Please design the trunk of a small steel lifter who lies on his back. It should suggest a ribbed chest made from some old machine shaft.

Distances run from its hip end towards the head. It lies along a flat bench and is joined to it up to 67 mm. Thighs are joined at its sides up to 11 mm, and arms between 38 and 56 mm; keep both zones smooth. The head has a round socket 8.2 mm in diameter. The socket's mouth is at 83 mm and its floor at 90 mm. In front of the mouth the head has a 20 mm wide recess, from 79 mm, where the joint is made.

A push on a foot can bring 4.4 Nm of bending into the hip end. Indoor use, 60 a year.

Everything here is round and in line, so the torso is turned from S235 bar in one piece with its neck.

The body is 11 mm in diameter and 67 mm long, the length that lies on the bench. A 9 mm taper brings it down to an 8 mm neck, which runs on to 90 mm and enters the 8.2 mm socket with 0.1 mm of play all round. A 0.5 mm chamfer helps it in.

Four ring grooves make the ribs. They sit at 18, 22, 26 and 30 mm, between the hip and shoulder joints, so no limb's weld runs into them. Each is 0.7 mm deep with a 1.5 mm radius, the shape that a 3 mm round tool leaves.

The grooves cut the body to 9.6 mm. There 4.4 Nm gives 4,400/87 = 51 MPa, well below yield. The hip end is rounded to 3 mm.

CAD program (CadQuery, mm):

```python
"""Torso."""

import cadquery as cq

TORSO_D = 11
TORSO_L = 90
HIP_R = 3
RIBS, RIB_AT, RIB_PITCH, RIB_R, RIB_DEPTH = 4, 18, 4, 1.5, 0.7
NECK_D, NECK_AT, NECK_TAPER, NECK_EDGE = 8, 67, 9, 0.5

# The lathe's centre hole stays in the end of the neck, inside the head, and is not drawn
body, neck = TORSO_D / 2, NECK_D / 2
torso = (
    cq.Workplane("XZ")
    .moveTo(0, 0)
    .lineTo(body - HIP_R, 0)
    .tangentArcPoint((body, HIP_R), relative=False)
    .lineTo(body, NECK_AT)
    .lineTo(neck, NECK_AT + NECK_TAPER)
    .lineTo(neck, TORSO_L - NECK_EDGE)
    .lineTo(neck - NECK_EDGE, TORSO_L)
    .lineTo(0, TORSO_L)
    .close()
    .revolve(360, (0, 0, 0), (0, 1, 0))
)
ribs = (
    cq.Workplane("XZ")
    .pushPoints([(body - RIB_DEPTH + RIB_R, RIB_AT + k * RIB_PITCH) for k in range(RIBS)])
    .circle(RIB_R)
    .revolve(360, (0, 0, 0), (0, 1, 0))
)

result = torso.cut(ribs)
```
